Inside a robot's forearm, this part takes torque from a gear at the rear to a reducer at the tip. Two more drives run through its middle. Distances are from its rear end.

- 0 to 40 mm: gear hub, 75 mm bore, shrunk on and keyed.
- 40 to 60 mm: ball bearing, 75 mm bore. 61 to 71 mm: lip seal for 75 mm. The seal is in the forearm first, and this part goes in through it, front end first.
- 1,019 to 1,085 mm: the reducer's input sleeve, 75 mm bore with a 20 mm keyway. It is pushed on from the front at assembly and must stay free to slide.
- A 51 mm shaft turns inside at its own speed.
- Torque 54 Nm steady, 137 Nm peak; 1,333 rpm.
- 400 a year.

The inner shaft needs a hole, so this is a tube, and its room rather than its torque sets the size. Drawn 42CrMo4 tube of 76 × 58 mm leaves 3.5 mm round the 51 mm shaft. 137 Nm make under 3 MPa of shear in it. A supported length of about 1 m whirls only above 10,000 rpm, so no middle bearing is needed.

The tube is cut to 1,083 mm, which enters the sleeve by 64 mm and stops 2 mm short of its end. Grinding over a metre would cost much and serve nothing, so only the ends are ground to 75 mm: 76 mm at the rear for gear, bearing and seal, 68 mm at the front.

At 1,333 rpm the seal's lip rubs at 5.2 m/s. That calls for 55 HRC, and drawn 42CrMo4 stays below 40, so the lip would wear a groove in the plain tube and leak. The band from 60 to 74 mm is therefore induction-hardened to 55 HRC before it is ground, and at least 1.5 mm deep, as grinding takes 0.5 mm off it.

Bare, the front end would also cut the seal's lip on its way in, with its open key seat and the square 0.5 mm step up to 76 mm. So it goes in under a fitting sleeve of 0.5 mm wall, which covers the first 75 mm of the tube and tapers to 70 mm ahead of it. The sleeve comes off at the forearm's tip, and only then does the front key go in.

Both ends have a 20 mm key seat, 5 mm deep. The rear one is 36 mm long, within the hub. The front one is 56 mm long, because that joint slides and the key alone carries the torque.

The model, in OpenSCAD:

```openscad
// Roll shaft, along Z, which points to the rear: the rear end is at z = 194, the front end at z = -889.

$fn = 192;

FOREARM = 1285;
SNUG = 0.012;
HUB_KEY_L = 36;
SLIDING_KEY_L = 56;

d = 75;
bore = 58;
front = 396 - FOREARM;
end = 194;
journals = [68, 76];  // their lengths, front and rear
keys = [SLIDING_KEY_L, HUB_KEY_L];  // their lengths, front and rear
KEY = [20, 5];  // DIN 6885, low form: width, depth in the shaft

// Oblong cut on its floor, open towards +X
module key_seat(z, length) {
    width = KEY[0];
    sunk = KEY[1];
    corner = width / 2 - 0.01;
    translate([d / 2 - sunk, 0, z])
        rotate([90, 0, 90])
            linear_extrude(sunk + 0.5)
                offset(r = corner)
                    square([width - 2 * corner, length - 2 * corner], center = true);
}

// The tube with its ground ends: lead-in and journal, each from its end of the shaft
module turned_shaft() {
    r = (d + SNUG) / 2;
    body = (d + 1) / 2;
    rotate_extrude()
        polygon([
            [bore / 2, front],
            [r - 1, front],
            [r, front + 1],
            [r, front + journals[0]],
            [body, front + journals[0]],
            [body, end - journals[1]],
            [r, end - journals[1]],
            [r, end - 1],
            [r - 1, end],
            [bore / 2, end]
        ]);
}

// The seal's track, from z = 120 to 134, is induction-hardened to 55 HRC before the rear end is ground
difference() {
    turned_shaft();
    key_seat(front + keys[0] / 2 + 2, keys[0]);
    key_seat(end - keys[1] / 2 - 2, keys[1]);
}
```
